Wanted: the body of a large robot joint, which holds gear and motor and leads off sideways to the next link.

Datum is the joint's axis, z = 0 at the output face. A turning flange fills z = 0 to 4. Behind it come a shaft seal of 172 mm, z = 5 to 11, then the gear and motor flanges, 170 mm, up to z = 69. Twelve M6 screws on a 158 mm circle clamp these from the front. The motor's can, 141 mm, goes on to z = 122; electronics of 134 mm follow. A cap with a 175 mm spigot, 12 long, closes the rear at z = 186. Its spigot has three radial M3 threads at z = 181.5, for countersunk screws.

The next link has a 140 mm spigot, 18 long, square to the axis at z = 96, its shoulder 112 mm out. It has twelve radial M6 threads. Leads up to 4.6 mm thick run from the electronics into it.

Peak torque is 802 N m. Dust, dripping water. 80 a year.

A barrel with a side stub, hollow throughout, is a casting's shape. Milled from solid, it would start as an 18 kg block and mostly become chips. Eighty a year justify patterns and cores for sand-cast A356, but not a die.

The barrel is 182 mm outside. Its wall is 6 mm round the gear and 5.5 behind, and thinner where seats are bored at its ends: 5 mm at the seal and 3.5 at the cap. At z = 69 a web 10 mm thick closes in to 142 mm: the flanges seat on it, the M6 threads are in it, and the motor's can passes through. Behind the web, 15 mm between can and wall lets the leads reach the stub. In front of it, the wall round the gear stays closed across the stub.

The stub is 154 mm outside, with 7 mm of wall at its 140 mm socket for flush countersunk screws. Peak torque bends it with only about 7 MPa before the screw holes. Only the seats, sockets and holes are machined.

CAD program (CadQuery, mm):

```python
"""Housing 40."""

import cadquery as cq

GEAR_SCREWS = 12
FRONT = 5
CAP_SPIGOT = 12
CAST_WALL = 5.5
CORE_R = 2.5
CLEAR = {3: 3.4, 6: 6.6}


class COLLAR_L:
    bore, outside, depth, screw, count = 140, 154, 18, 6, 12


class LARGE:
    """One size of arm joint. Its frame: z along the axis from the output face into the housing, x along the stub."""

    r, length, axis, stub, port = 91, 186, 96, 112, COLLAR_L
    gear, pcd, bolt = 170, 158, 6
    neck, spline, race, hat, stator = 14, 20, 24, 4, 135  # inside
    race_z = neck + spline
    shield_z = race_z + race + hat
    seat_z = shield_z + 7
    can, rear = stator + 6, 2 * r - 7


def facing(x, y, z):
    """A place whose z points along +x."""
    return cq.Location((x, y, z), (0, 1, 0), 90)


def around(d, count, z):
    """Places that look outward from a cylinder."""
    return [cq.Location((0, 0, 0), (0, 0, 1), 360 * (k + 0.5) / count) * facing(d / 2, 0, z) for k in range(count)]


def turned(*points):
    """A round piece from the (diameter, z) points of half its section."""
    return cq.Workplane("XZ").polyline([(d / 2, z) for d, z in points]).close().revolve()


def countersink(body, places, d, depth):
    """For ISO 10642 screws."""
    head = 2.24 * d
    sink = turned((0, 1), (head + 2, 1), (CLEAR[d], (CLEAR[d] - head) / 2), (CLEAR[d], -depth), (0, -depth)).val()
    return body.cut(cq.Compound.makeCompound([sink.moved(at) for at in places]))


def stub_of(j):
    return facing(j.stub, 0, j.axis)


def collar_screws(c):
    """Radial screws of a collar whose mouth is at z = 0, looking toward +z."""
    return around(c.outside, c.count, -c.depth / 2)


def socket(body, c, mouth):
    """The seat for the next part's spigot, with its lead-in and countersunk screws."""
    seat = turned((0, 1), (c.bore + 3, 1), (c.bore, -0.5), (c.bore, -c.depth - 0.5), (0, -c.depth - 0.5))
    body = body.cut(cq.Workplane(obj=seat.val().moved(mouth)))
    return countersink(body, [mouth * at for at in collar_screws(c)], c.screw, (c.outside - c.bore) / 2 + 1)


def cap_screws(j):
    return around(2 * j.r, 3, j.length - 4.5)


def barrel(r, low, high):
    """A cylinder on the joint's axis, with its seam away from the stub."""
    return cq.Workplane(origin=(0, 0, low)).circle(r).extrude(high - low).rotate((0, 0, 0), (0, 0, 1), 180)


def branch(j, r):
    """A cylinder along the stub, from the joint's axis to the stub's mouth."""
    return cq.Workplane(cq.Plane((0, 0, j.axis), (0, 0, -1), (1, 0, 0))).circle(r).extrude(j.stub)


def crotch(edge):
    """The edges where a stub leaves its barrel."""
    return edge.geomType() not in ("LINE", "CIRCLE")


def tee(j, low, high, outer, stub_d):
    """A barrel with its stub: the outside of a joint's casting."""
    return barrel(outer / 2, low, high).union(branch(j, stub_d / 2)).edges().filter(crotch).fillet(3)


def housing_room(j):
    """What the core leaves free in a housing."""
    room, wall_z, bore = 2 * (j.r - CAST_WALL), j.seat_z + 10, j.can + 1
    way = branch(j, j.port.bore / 2 - 3)
    core = way.cut(barrel(j.r - 0.5, 0, j.length))  # the wall round the gear
    core = core.edges().filter(crotch).fillet(CORE_R)
    above = cq.Workplane(origin=(0, 0, wall_z)).rect(4 * j.r, 4 * j.r).extrude(j.length)
    inside = (
        cq.Workplane("XZ")
        .moveTo(0, FRONT)
        .lineTo(j.gear / 2, FRONT)
        .lineTo(j.gear / 2, j.seat_z)
        .lineTo(bore / 2, j.seat_z)
        .lineTo(bore / 2, wall_z)
        .lineTo(room / 2 - CORE_R, wall_z)
        .tangentArcPoint((room / 2, wall_z + CORE_R), relative=False)
        .lineTo(room / 2, j.length)
        .lineTo(0, j.length)
        .close()
        .revolve()
    )
    return core.union(way.intersect(above)).union(inside)


j = LARGE

housing = tee(j, FRONT, j.length, 2 * j.r, j.port.outside).cut(housing_room(j))
housing = housing.cut(turned((0, FRONT), (j.gear + 3, FRONT), (j.gear + 2, FRONT + 0.5), (j.gear + 2, FRONT + 6), (j.gear + 1, FRONT + 6), (j.gear, FRONT + 6.5), (0, FRONT + 6.5)))  # seal seat
housing = housing.cut(turned((0, j.length), (j.rear + 1, j.length), (j.rear, j.length - 1), (j.rear, j.length - CAP_SPIGOT - 1), (0, j.length - CAP_SPIGOT - 1)))  # cap seat
housing = socket(housing, j.port, stub_of(j))
housing = housing.cut(
    cq.Workplane(origin=(0, 0, j.seat_z + 10))
    .polarArray(j.pcd / 2, 180 / GEAR_SCREWS, 360, GEAR_SCREWS)
    .circle(j.bolt / 2)
    .extrude(-10)
)
housing = countersink(housing, cap_screws(j), 3, 4.5)

result = housing
```
